- Quarter of a sliding ring that centres one steel shield section in another and lets it tilt 3° any way.
- Datum: the ring's centre. The inner section has a groove 30.5 mm wide, with its floor at radius 709.5 and its edges at 718. The outer section's ground steel bore is at radius 726.
- Side load on the whole ring: up to 590 kN. Of this, 120 kN comes from 2.3 MN of thrust at 3°, and 470 kN from cutting torque that crosses the joint on one side only.
- Slow movement, in grease, with a seal on each side.
- It must come off outward, with the inner section left whole.
- 24 a year.

Steel on steel would gall under slow tilting, so the ring is phosphor bronze. Spread over the projected area of a flat face, 590 kN / (1,451 × 24) would give about 17 MPa, but only while the two sections are in line.

At 3° a flat face would fail: across its 24 it would part from the bore by 1.3, and 590 kN / 1,451 = 407 N/mm would lie on an edge of radius 3. That is a Hertz pressure of about 1,900 MPa, which crushes the bronze. So the outer face is crowned to a radius of 200 across the width, turned with all four quarters screwed down. At 3° the contact lies 200 × sin 3° = 10.5 from the middle. It is about 2.3 wide and so ends at 11.6, while the crown runs to 12.2 before the edge rounds off. In line or tilted, the pressure is about 230 MPa, which drawn phosphor bronze bears without yielding. So a narrow band will do.

The section is 30 wide and 16 thick in the middle, with edges rounded to 3. Drawn bar comes close to that, a little thicker so that the crown can be turned, and each quarter is rolled to radius; turning a full ring of this diameter would waste a large blank. Quarters also lift straight out of the groove. Each spans 89.5°, which leaves a small split for fitting.

The middle of the outer face lies at 725.5, with 0.5 of play. Tilted by 3°, the crowned band measures 2 × (525.5 × cos 3° + 200) = 1,449.6 across, so it still turns freely in the 1,452 bore, with 1.2 of play on each side.

Two countersunk M8 screws, 30° either side of the middle, hold each quarter. Their heads sit 2 below the face and cannot score the track.

CAD program (CadQuery, mm):

```python
"""Pilot band. A quarter of the bronze ring round the joint's centre: the outer section bears on its crowned face and tilts about it. The screws' heads lie 2 under its face."""

from math import cos, radians, sin
import cadquery as cq

TRACK_R = 726
BAND_W, BAND_T, BAND_ROUND, BAND_SPLIT, BAND_PLAY = 30, 16, 3, 0.5, 0.5  # the split between two quarters is an angle
BAND_CLOCKS = (0, 90, 180, 270)
BAND_SCREW_TURNS = (-30, 30)
BAND_COUNTERSINK = 22
BAND_CROWN = 200  # radius of the outer face across its width: at 3 degrees the bore touches it 10.5 from the middle, clear of the edge


def polar(radius, angle):
    return radius * cos(radians(angle)), radius * sin(radians(angle))


CLEAR = {4: 4.5, 6: 6.6, 8: 9, 10: 11, 12: 13.5, 16: 17.5, 20: 22, 24: 26, 36: 39}

PILOT_BAND_R = TRACK_R - BAND_PLAY
BAND_EDGE_R = PILOT_BAND_R - BAND_CROWN + (BAND_CROWN**2 - BAND_W**2 / 4)**0.5  # where the crown meets the band's sides, before they are rounded
BAND_ARC = 360 / len(BAND_CLOCKS) - BAND_SPLIT

section = (
    cq.Sketch()
    .segment((BAND_EDGE_R, BAND_W / 2), (PILOT_BAND_R - BAND_T, BAND_W / 2))
    .segment((PILOT_BAND_R - BAND_T, -BAND_W / 2))
    .segment((BAND_EDGE_R, -BAND_W / 2))
    .arc((BAND_EDGE_R, -BAND_W / 2), (PILOT_BAND_R, 0), (BAND_EDGE_R, BAND_W / 2))
    .assemble()
    .vertices()
    .fillet(BAND_ROUND)
)

part = (
    cq.Workplane("XZ")
    .placeSketch(section)
    .revolve(BAND_ARC, (0, 0, 0), (0, 1, 0))
    .rotate((0, 0, 0), (0, 0, 1), -BAND_ARC / 2)
)

for turn in BAND_SCREW_TURNS:
    # the cutters start 1 outside the crown
    plane = cq.Plane(origin=(*polar(PILOT_BAND_R + 1, turn), 0), xDir=(0, 0, 1), normal=(*polar(1, turn), 0))
    part = (
        part.copyWorkplane(cq.Workplane(plane))
        .pushPoints([(0, 0)])
        .cskHole(CLEAR[8], BAND_COUNTERSINK + 2, 90, depth=BAND_T + 3)
    )

result = part
```
